A small screw drive moves a robot's thumb. Its body rocks on a pin at the tail while a gearmotor beside the screw turns a nut. Design the body; 4,000 a year.

Distances run forward from the tail pin's axis, along the screw.

- Tail pin: 3 mm, crosswise, between faces 11.6 mm apart.
- Bronze thrust cup, 4.5 mm across and 3.1 long, pressed in from the front with its mouth at 6.2.
- Nut: 6 mm across, from 7 to 31, with a 9 mm gear from 25.9 to 27.9.
- Motor: 10 mm across, 27 long, axis 8.4 mm below the screw, front face at 24.3. It has a 4 mm pilot, two M1.2 screws on a 6.8 mm circle, and a 9 mm pinion.
- Gear cover: seats at 28.6, centred by a 9.17 mm spigot round the screw's axis. It has two M1.6 screws 4.2 mm to each side, midway between the gears.
- Load: 450 N along the screw either way, from a 30 N knock on the thumb.

Push and pull take different paths. A push goes from the cup straight into the tail pin. A pull goes through the cover and has to return along the body, so head and tail need a solid connection.

I mill the body from 7075-T6 plate. Two cheeks beside the nut join tail and head. At the waist each is 1.3 mm thick and 6.4 mm high: 450 / (2 × 1.3 × 6.4) = 27 MPa. The height is set by the motor, which the cheeks clear by 0.2 mm.

The body is 11.4 mm wide at tail and head, leaving 0.2 mm in the 11.6 mm gap. The head holds two overlapping 9.2 mm gear rooms with walls of at least 0.8 mm, except at the cover's M1.6 threads, which leave 0.54 mm to the rooms and 0.7 mm to the outside. Its 1.4 mm floor locates the motor's pilot and takes sunk screw heads, so they stay clear of the pinion. The cup's seat ends 1.6 mm from the tail bore. That bore is reamed in a jig and led in at both ends.

The model, in CadQuery:

```python
"""Thumb drive case."""

import cadquery as cq

SIDES = (1, -1)
LEAD_IN = 0.3
PIVOT_D = 3
MOTOR_FACE = 24.3
MOTOR_PILOT = (4, 1.2)
MOTOR_SCREW_CIRCLE = 6.8
MOTOR_SCREW, MOTOR_SCREW_HEAD = (1.2, 2.5), (1.8, 0.5)
MODULE = 0.3
TEETH = 28
GEAR_W = 2
CASE_W, CASE_WAIST, CASE_H, CASE_TAIL, CASE_HUB, CASE_FLOOR, CASE_WALL = 11.4, 9.2, 6.4, 3.3, 6.2, 1.4, 0.8
LID_SPIGOT = 0.4
LID_SCREW_Y = 4.2
NUT_D = 6
CUP_D = 4.5
CUP_L = 3.1
WASHER_T = 0.25
END_PLAY = 0.05


def mirrored(half):
    """The corners of a symmetric outline, from those of its upper half."""
    return [*half, *[(x, -y) for x, y in reversed(half)]]


GEAR_CENTRES, GEAR_TIP_R = MODULE * TEETH, MODULE * (TEETH + 2) / 2
GEAR_ROOM_R = GEAR_TIP_R + 0.1
GEAR_FLOOR = MOTOR_FACE + CASE_FLOOR
GEAR_X = GEAR_FLOOR + 0.2
LID_X = GEAR_X + GEAR_W + WASHER_T + END_PLAY + LID_SPIGOT
HEAD_R = GEAR_ROOM_R + CASE_WALL
CASE_PLAN = mirrored([(-CASE_TAIL, CASE_W / 2), (CASE_TAIL, CASE_W / 2), (CASE_HUB, CASE_WAIST / 2),
                      (MOTOR_FACE - 5, CASE_WAIST / 2), (MOTOR_FACE - 2, CASE_W / 2), (MOTOR_FACE, CASE_W / 2)])
LID_SCREWS = [(side * LID_SCREW_Y, -GEAR_CENTRES / 2) for side in SIDES]
MOTOR_SCREWS = [(0, side * MOTOR_SCREW_CIRCLE / 2 - GEAR_CENTRES) for side in SIDES]

# Planes across the drive, from which the holes go towards the tail
hub = cq.Workplane("YZ", origin=(CASE_HUB, 0, 0))
gear_floor = cq.Workplane("YZ", origin=(GEAR_FLOOR, 0, 0))
lid_face = cq.Workplane("YZ", origin=(LID_X, 0, 0))

# Body, with the pivot hole and its lead-in chamfers
body = (
    cq.Workplane("XY")
    .polyline(CASE_PLAN)
    .close()
    .extrude(CASE_H / 2, both=True)
    .edges("|Z and <X")
    .fillet(0.5)
    .edges("|Z")
    .edges(cq.selectors.BoxSelector((CASE_TAIL - 0.1, -CASE_W, -CASE_H), (MOTOR_FACE - 1, CASE_W, CASE_H)))
    .fillet(3.1)
    .copyWorkplane(cq.Workplane("XZ", origin=(0, -CASE_W / 2, 0)))
    .pushPoints([(0, 0)])
    .hole(PIVOT_D)
    .edges("%CIRCLE and (<Y or >Y)")
    .chamfer(LEAD_IN)
)

# Gear head
head = (
    cq.Workplane("YZ", origin=(MOTOR_FACE, 0, 0))
    .center(0, -GEAR_CENTRES / 2)
    .rect(CASE_W, GEAR_CENTRES + 2 * HEAD_R)
    .extrude(LID_X - MOTOR_FACE)
    .edges("|X")
    .fillet(HEAD_R - 0.1)
)

window = (
    cq.Workplane("XY")
    .center((CASE_HUB + MOTOR_FACE) / 2, 0)
    .rect(MOTOR_FACE - CASE_HUB, NUT_D + 0.6)
    .extrude(CASE_H, both=True)
    .edges("|Z")
    .fillet(1.6)
)

result = (
    body.union(head)
    .cut(window)
    # gear rooms and lid screws
    .copyWorkplane(lid_face)
    .pushPoints([(0, 0), (0, -GEAR_CENTRES)])
    .hole(2 * GEAR_ROOM_R, LID_X - GEAR_FLOOR)
    .copyWorkplane(lid_face)
    .pushPoints(LID_SCREWS)
    .hole(1.6, LID_X - MOTOR_FACE + 0.8)
    # nut and cup seat
    .copyWorkplane(gear_floor)
    .pushPoints([(0, 0)])
    .hole(NUT_D + 0.3, GEAR_FLOOR - CASE_HUB)
    .copyWorkplane(hub)
    .pushPoints([(0, 0)])
    .hole(CUP_D, CUP_L)
    # motor pilot and screws
    .copyWorkplane(gear_floor)
    .pushPoints([(0, -GEAR_CENTRES)])
    .hole(MOTOR_PILOT[0], CASE_FLOOR)
    .copyWorkplane(gear_floor)
    .pushPoints(MOTOR_SCREWS)
    .cboreHole(MOTOR_SCREW[0] + 0.1, MOTOR_SCREW_HEAD[0] + 0.2, MOTOR_SCREW_HEAD[1], CASE_FLOOR)
)
```
